This wheel turns the innermost of three nested shafts that run to a robot's wrist. It also locates that shaft's rear end. All distances are from the outer face of the motor plate, inward.

- Shaft: Ø35.035 seat from 9 to 52, with a key 10 × 8 × 32.
- Bearing in the plate: 50 × 80 × 16, from 9 to 25. The plate's inner face is at 25.
- Pinion: 29 teeth, module 2.5, 20°, axis at 162.5 mm, teeth from 26 to 53.
- Next wheel: starts at 56, with a loose plastic ring 3.4 mm thick and Ø64 in between.
- Another motor's pinion must pass at 130 mm from the axis during assembly.
- Peak torque 185 N m, 750 rpm, both directions, grease.
- Make 20 a year.

With 29 teeth on the pinion, 162.5 mm asks for 101 on the wheel. Its tip radius is 128.75 mm, so the other pinion passes with 1.25 mm left.

Room along the axis is short, so the wheel carries its own bearing seat. A journal 16 mm long, about Ø50.02 once the wheel is on its shaft, goes into the plate's bearing. A Ø60 step of 2 mm touches only the inner ring and keeps the toothed disc off the plate. The 25 mm of teeth then end at 52, which leaves 0.6 mm of play at the plastic ring.

The 35 mm bore is pressed onto the shaft by 0.035, and a key shares the torque. The key alone would see 185 / 0.0175 = 10.6 kN, or about 160 MPa on its side. Under the journal, 3.6 mm of wall remain at the keyway's corners.

The part is turned and hobbed from 16MnCr5 and carburised. Journal and bore are finished after hardening, because both are press seats. But the press on the shaft swells the journal by up to 0.035 × 35 / 50 = 0.025. Finished to Ø50.02, it would then stand at Ø50.045, with more than twice the intended press in the bearing, which can leave the balls no play. So the journal is finished to Ø49.995, and the wheel goes onto the shaft before the bearing goes onto the journal.

CAD program (build123d, mm):

```python
"""J6 wheel, on the innermost shaft. z = 0 is the journal's end, 9 mm in from the motor plate's outer face; +z points inward."""

import math
from collections import namedtuple
from build123d import *

Gear = namedtuple("Gear", "module teeth start end")
Blank = namedtuple("Blank", "outside inside")  # steps of a turned piece from z = 0: (diameter, where the step ends)


def polar(radius, angle, centre=(0, 0)):
    return centre[0] + radius * math.cos(math.radians(angle)), centre[1] + radius * math.sin(math.radians(angle))


LEAD_IN = 1
TIGHT = 0.02
SWELL = 0.025  # on the diameter: the press on the shaft widens the journal by so much
BACKLASH = 0.15
KEYS = {10: (8, 5, 3.3), 12: (8, 5, 3.3), 18: (11, 7, 4.4), 20: (12, 7.5, 4.9)}  # DIN 6885 A, by width: height, depths in shaft and hub
KEY_W = 10
WRIST_MODULE = 2.5
WRIST_FACE = 25
WRIST_WHEELS = {axis: Gear(WRIST_MODULE, teeth, start, start + WRIST_FACE) for axis, teeth, start in (("J4", 111, 0), ("J5", 106, 0), ("J6", 101, 18))}
J6_WHEEL_BLANK = Blank([(50 + TIGHT - SWELL, 16), (60, 18), (257.5, 43)], [(35, 43)])


def point(axis, spot, h):
    return Vector({"X": (h, *spot), "Y": (spot[0], h, spot[1]), "Z": (*spot, h)}[axis[-1]])


def sign(way):
    return -1 if way[0] == "-" else 1


def frame(way, h=0, spot=(0, 0)):
    return Plane(point(way, spot, h), x_dir=point(way, (1, 0), 0), z_dir=point(way, (0, 0), sign(way)))


def outline(points):
    """A polygon; a third number rounds that corner."""
    if sum(a[0] * b[1] - a[1] * b[0] for a, b in zip(points, points[1:] + points[:1])) < 0:
        points = points[::-1]
    with BuildSketch() as sketch:
        Polygon(*(p[:2] for p in points), align=None)
        for p in points:
            if len(p) == 3:
                fillet(sketch.vertices().sort_by_distance((p[0], p[1], 0))[0], p[2])
    return sketch.sketch


def oblong(u0, u1, v0, v1, r=0):
    return outline([(u, v, r) if r else (u, v) for u, v in ((u0, v0), (u1, v0), (u1, v1), (u0, v1))])


def raised(axis, sketch, h0, h1, draft=0, mode=Mode.ADD):
    """Extrudes a sketch from h0 to h1, narrowing by the draft."""
    plane = frame(("+" if h1 > h0 else "-") + axis, h0)
    with BuildPart() as prism:
        extrude(sketch, abs(h1 - h0), taper=draft)
    add(plane * (prism.part if plane.y_dir.dot(point(axis, (0, 1), 0)) > 0 else prism.part.mirror(Plane.XZ)), mode=mode)


def spun(axis, profile, at=(0, 0), mode=Mode.ADD, span=None):
    """Revolves a profile of (radius, place along the axis), all round or over a span of angles."""
    start, end = span or (0, 360)
    centre, direction, across = point(axis, at, 0), point(axis, (0, 0), 1), point(axis, polar(1, start), 0)
    revolve(Plane(centre, across, across.cross(direction)) * outline(profile), Axis(centre, direction), end - start, mode=mode)


def drum(axis, r, h0, h1, at=(0, 0), mode=Mode.ADD, inner=0, draft=0):
    lean = abs(h1 - h0) * math.tan(math.radians(draft))
    spun(axis, [(inner, h0), (r, h0), (r - lean, h1), (inner and inner + lean, h1)], at, mode)


def contour(steps, side, sharp=0):
    """The (radius, z) points of a turned outside (side 1) or bore (side -1), with each standing edge chamfered but those of the sharp diameter."""
    points, start = [], 0
    for k, (d, end) in enumerate(steps):
        rises = [side * (d - steps[j][0]) / 2 if 0 <= j < len(steps) else math.inf for j in (k - 1, k + 1)]
        first, last = (0 if rise <= 0 or d == sharp else LEAD_IN if rise > 3 and end - start > 4 else 0.5 for rise in rises)
        points += [(d / 2 - side * first, start)] * (first > 0) + [(d / 2, start + first), (d / 2, end - last)] + [(d / 2 - side * last, end)] * (last > 0)
        start = end
    return points


def length(blank):
    return blank.outside[-1][1]


def turned(blank, sharp=0):
    spun("Z", contour(blank.outside, 1, sharp) + (contour(blank.inside, -1) or [(0, 0), (0, length(blank))])[::-1])


def half_tooth(module, teeth, r, thinned=BACKLASH):
    """Half the angle that an involute tooth of 20 degrees spans at a radius."""
    pitch, involute = module * teeth / 2, lambda a: math.tan(a) - a
    base = pitch * math.cos(math.radians(20))
    return math.degrees((math.pi * module / 2 - thinned) / (2 * pitch) + involute(math.radians(20)) - involute(math.acos(min(base / r, 1))))


def teeth_outline(module, teeth, thinned=BACKLASH, dedendum=1.25, addendum=1):
    """An involute gear; a tooth stands on +x."""
    pitch = module * teeth / 2
    root, tip = pitch - dedendum * module, pitch + addendum * module
    foot = max(root, pitch * math.cos(math.radians(20)))
    flank = [(r, half_tooth(module, teeth, r, thinned)) for r in (foot, (foot + tip) / 2, tip)]
    edges = []
    for k in range(teeth):
        a, b = 360 * k / teeth, 360 * (k + 1) / teeth
        up, down = [polar(r, a - w) for r, w in flank], [polar(r, a + w) for r, w in flank[::-1]]
        floor = [down[-1], *([polar(root, a + flank[0][1]), polar(root, b - flank[0][1])] if foot > root else []), polar(foot, b - flank[0][1])]
        edges += [Edge.make_three_point_arc(*up), Edge.make_line(up[-1], down[0]), Edge.make_three_point_arc(*down), *(Edge.make_line(p, q) for p, q in zip(floor, floor[1:]))]
    return Wire(edges)


def keyway(bore, width, z0, z1):
    raised("Z", oblong(0, bore / 2 + KEYS[round(width)][2], -width / 2, width / 2), z0, z1, mode=Mode.SUBTRACT)


blank = J6_WHEEL_BLANK
gear = WRIST_WHEELS["J6"]
key = KEY_W
groove = None

tip, rim = gear.module * (gear.teeth + 2), gear.module * (gear.teeth - 3)
with BuildPart() as part:
    turned(blank._replace(outside=[(rim if d == tip else d, end) for d, end in blank.outside]), rim)
    if key:
        keyway(min(d for d, _ in blank.inside), key, 0, length(blank))
    if groove:
        drum("Z", groove[0] / 2, *groove[1:], mode=Mode.SUBTRACT)
    extrude(Plane.XY.offset(gear.start) * Face(teeth_outline(gear.module, gear.teeth), [Wire.make_circle(rim / 2)]), gear.end - gear.start, dir=(0, 0, 1), clean=False)

result = part.part
```
